On each side of a crawler's worm gearbox, a housing must carry the axle's outer bearing, keep the gear oil in and join the gearbox to a support bracket. Measured outward from the gearbox's side face: the gearbox has a 68 mm bore and four M5 threads on a 79 mm circle at 60, 120, 240 and 300 degrees from the top; the worm wheel's rim, 66.4 mm across, starts 16 mm inside. A 6204 bearing (47 mm outside) sits from 64 to 78 mm, followed by a shim and a seal carrier in the same bore. The 4 mm bracket plate lies against the end at 87 mm, with four 4.5 mm holes on a 55.5 mm circle, the first at 45 degrees, and its top leaf runs 36 mm above the axis. The bearing sees up to 1.5 kN, and the gearbox passes on 20 N m. It runs in wet, dusty pipe; 96 are needed a year.

The piece has to hold a bearing true to a bore 64 mm away, so everything is round and turned from thick 6061-T6 tube. The bearing's seat is bored in the chucking that faces the flange, which keeps it square to the gearbox.

An 8 mm spigot of 67.95 mm centres it and stops 8 mm short of the worm wheel's rim. Its groove holds a 64 x 2 O-ring, squeezed 0.4 mm. The flange is 90 mm across and 8 mm thick, for M5 screws.

Between the ends the tube is 48 mm outside and 38 mm inside. With 1.5 kN acting 16 mm from the bracket, it sees 24 N m / 6,590 mm³ = 3.6 MPa. The end boss grows to 64 mm, which makes room for four M4 threads outside the 47 mm bore and leaves 4 mm under the bracket's leaf.

The bore's step lies at 63.5 mm, 0.5 mm behind the bearing, so the outer shims alone place the axle.

CAD program (build123d, mm):

```python
"""Axle tube: z = 0 on the gearbox's side face, +z outward, +x up. The sizes named _X are measured from the gearbox's middle, CASE_W / 2 further in."""

import math
from build123d import *

PITCH = {3: 0.5, 4: 0.7, 5: 0.8, 6: 1, 8: 1.25, 10: 1.5, 12: 1.75}  # ISO 261 coarse
CLEAR = {3: 3.4, 4: 4.5, 5: 5.5, 6: 6.6, 8: 9, 10: 11}  # ISO 273 medium
LEAD_IN = 0.5
AXLE_BEARING = (20, 47, 14, 28.6)
BEARING_X = 87
SHIM_ROOM = 0.5  # behind each outer ring, so that the shims alone place the axle
CASE_W = 46
CASE_BORE = 68
TUBE_FLANGE_D, TUBE_FLANGE_T, TUBE_PCD, TUBE_ANGLES = 90, 8, 79, (60, 120, 240, 300)
TUBE_D, TUBE_BORE, TUBE_SPIGOT, BOSS_D, BOSS_PCD = 48, 38, 8, 64, 55.5
COLLAR_X, BOSS_X, BRACKET_X = 42, 84, 110
TUBE_GROOVE = (CASE_BORE - 3.2, -5.65, -3)
ROD_ANGLES = (45, 135, 225, 315)


def polar(radius, angle):
    return radius * math.cos(math.radians(angle)), radius * math.sin(math.radians(angle))


def circle_of(diameter, angles):
    return [polar(diameter / 2, a) for a in angles]


def outline(corners, plane=Plane.XY):
    """A face through corners (u, v); a third number rounds that corner, or bevels it if negative."""
    with BuildSketch(plane) as sketch:
        with BuildLine():
            Polyline(*[c[:2] for c in corners], close=True)
        make_face()
        for u, v, size in (c for c in corners if len(c) > 2 and c[2]):
            corner = sketch.vertices().sort_by_distance((u, v, 0))[0]
            fillet(corner, size) if size > 0 else chamfer(corner, -size)
    return sketch.sketch


def section(corners):
    """The half section of a round piece, from corners (diameter, height)."""
    return outline([(d / 2, *rest) for d, *rest in corners], Plane.XZ)


def groove(outside, root, z0, z1, blend=0):
    """The corners of a square groove in a section."""
    return [(outside, z0), (root, z0, blend), (root, z1, blend), (outside, z1)]


def on(plane, points):
    return [Location(plane) * Pos(*p) for p in points]


DOWN = (Align.CENTER, Align.CENTER, Align.MAX)


def holes(plane, points, diameter, depth):
    with Locations(*on(plane, points)):
        Cylinder(diameter / 2, depth, align=DOWN, mode=Mode.SUBTRACT)


def tapped(plane, points, size, depth):
    """Blind tapped holes, drilled two pitches deeper than the thread."""
    holes(plane, points, size, depth)
    holes(plane, points, size - PITCH[size], depth + 2 * PITCH[size])


with BuildPart() as part:
    collar, boss, seat, end = (x - CASE_W / 2 for x in (COLLAR_X, BOSS_X, BEARING_X - SHIM_ROOM, BRACKET_X))
    spigot = CASE_BORE - 0.05
    revolve(section([(TUBE_BORE, -TUBE_SPIGOT), (spigot, -TUBE_SPIGOT, -LEAD_IN), *groove(spigot, *TUBE_GROOVE), (spigot, 0), (TUBE_FLANGE_D, 0, -LEAD_IN),
                     (TUBE_FLANGE_D, TUBE_FLANGE_T, -LEAD_IN), (BOSS_D, TUBE_FLANGE_T), (BOSS_D, collar), (TUBE_D, collar), (TUBE_D, boss), (BOSS_D, boss), (BOSS_D, end, -LEAD_IN),
                     (AXLE_BEARING[1], end, -LEAD_IN), (AXLE_BEARING[1], seat), (TUBE_BORE, seat)]), Axis.Z)
    holes(Plane.XY.offset(TUBE_FLANGE_T), circle_of(TUBE_PCD, TUBE_ANGLES), CLEAR[5], TUBE_FLANGE_T)
    tapped(Plane.XY.offset(end), circle_of(BOSS_PCD, ROD_ANGLES), 4, 10)

result = part.part
```
